Please design the wheel of the first reduction in a small servo, 51:9. A brass motor pinion drives it: module 0.3, 9 teeth, profile shift +0.4, 9.0 mm between axes, up to 32,800 rpm. With the motor stalled the tooth force is 10 N and the torque 0.075 N m.

The wheel passes that torque to a steel pinion of 11 teeth, module 0.3, shift +0.4. Over 1.0 mm at one end that pinion's teeth are turned down to 3.5 mm. The pinion is thin, with a 2.03 mm running bore that must not shrink when the two are joined.

Heights from the wheel's lower face: the motor pinion has full teeth from -1.2 to +1.0; a fixed bush flange lies at -0.1 and another gear passes at +1.35. The train runs in grease. 20,000 a year.

Ten newtons is little for steel: 10 / (1 × 0.3) = 33 MPa before the form factor, roughly 90 MPa after it. Case hardening would buy nothing here, so I blank the wheel from 42CrMo4 strip that is already quenched and tempered, then broach its hole and hob its teeth.

The face is 1 mm, which uses the motor pinion's full teeth and leaves 0.35 mm to the gear above. Profile shift is -0.4, the opposite of the pinion's, so the centre distance stays at 9.0 mm.

The hole has the pinion's own tooth form, at 3.53 mm over the turned-down tips. That is a slip fit of 0.03 mm filled with retaining compound. The teeth carry the torque, and nothing squeezes the pinion's bore.

The part in build123d (millimetres):

```python
"""First wheel."""

from math import acos, cos, degrees, pi, radians, sin, tan
from build123d import *

BOND_GAP = 0.03
SHIFT, BACKLASH, PRESSURE_ANGLE, ROOT_RADIUS = 0.4, 0.02, 20, 0.3  # the last in modules
FIRST_WHEEL = (0.3, 51, -SHIFT)
FIRST_PINION = (0.3, 11, SHIFT)
FIRST_FACE = 1
FIRST_STUB = (3.5, 3, BOND_GAP)


def polar(radius, angle):
    return radius * cos(radians(angle)), radius * sin(radians(angle))


def tip_d(gear):
    module, teeth, shift = gear
    return module * (teeth + 2 + 2 * shift)


def gear_sketch(gear, backlash=BACKLASH, rounded=False):
    """Involute spur teeth, the first on +x; rounded: with the fillets that the hob leaves at their roots."""
    module, teeth, shift = gear
    angle = radians(PRESSURE_ANGLE)
    pitch, tip = module * teeth / 2, tip_d(gear) / 2
    base, root = pitch * cos(angle), tip - 2.25 * module

    def half(radius):
        roll = acos(min(base / radius, 1))
        return degrees((module * (pi / 2 + 2 * shift * tan(angle)) - backlash) / (2 * pitch) + tan(angle) - angle - tan(roll) + roll)

    foot = root + rounded * ROOT_RADIUS * module
    start = max(base, foot)
    flank, toe = [start, (3 * start + 2 * tip) / 5, tip], half(start) + degrees(foot / root - 1)
    edges, step = [], 360 / teeth
    for at in (k * step for k in range(teeth)):
        for side in (-1, 1):
            edges.append(Edge.make_three_point_arc(*[polar(r, at + side * half(r)) for r in flank]))
            if start > foot:
                edges.append(Edge.make_line(polar(foot, at + side * half(start)), polar(start, at + side * half(start))))
            if rounded:
                edges.append(Edge.make_tangent_arc(polar(root, at + side * toe), polar(1, at + side * (toe - 90)), polar(foot, at + side * half(start))))
        edges.append(Edge.make_three_point_arc(polar(tip, at - half(tip)), polar(tip, at), polar(tip, at + half(tip))))
        edges.append(Edge.make_three_point_arc(polar(root, at + toe), polar(root, at + step / 2), polar(root, at + step - toe)))
    with BuildSketch() as sketch:
        make_face(edges)
    return sketch.sketch


def stub_hole_sketch(pinion, stub):
    """The toothed hole of a wheel: it centres on the tips of its pinion's turned-down teeth, and retaining compound fills the flanks."""
    seat, pilot, play = stub
    with BuildSketch() as sketch:
        add(gear_sketch(pinion, BACKLASH - BOND_GAP))
        Circle((seat + play) / 2, mode=Mode.INTERSECT)
        Circle(pilot / 2)
    return sketch.sketch


with BuildPart() as wheel:
    extrude(gear_sketch(FIRST_WHEEL, rounded=True), amount=FIRST_FACE)
    extrude(stub_hole_sketch(FIRST_PINION, FIRST_STUB), amount=FIRST_FACE, mode=Mode.SUBTRACT)

result = wheel.part
```
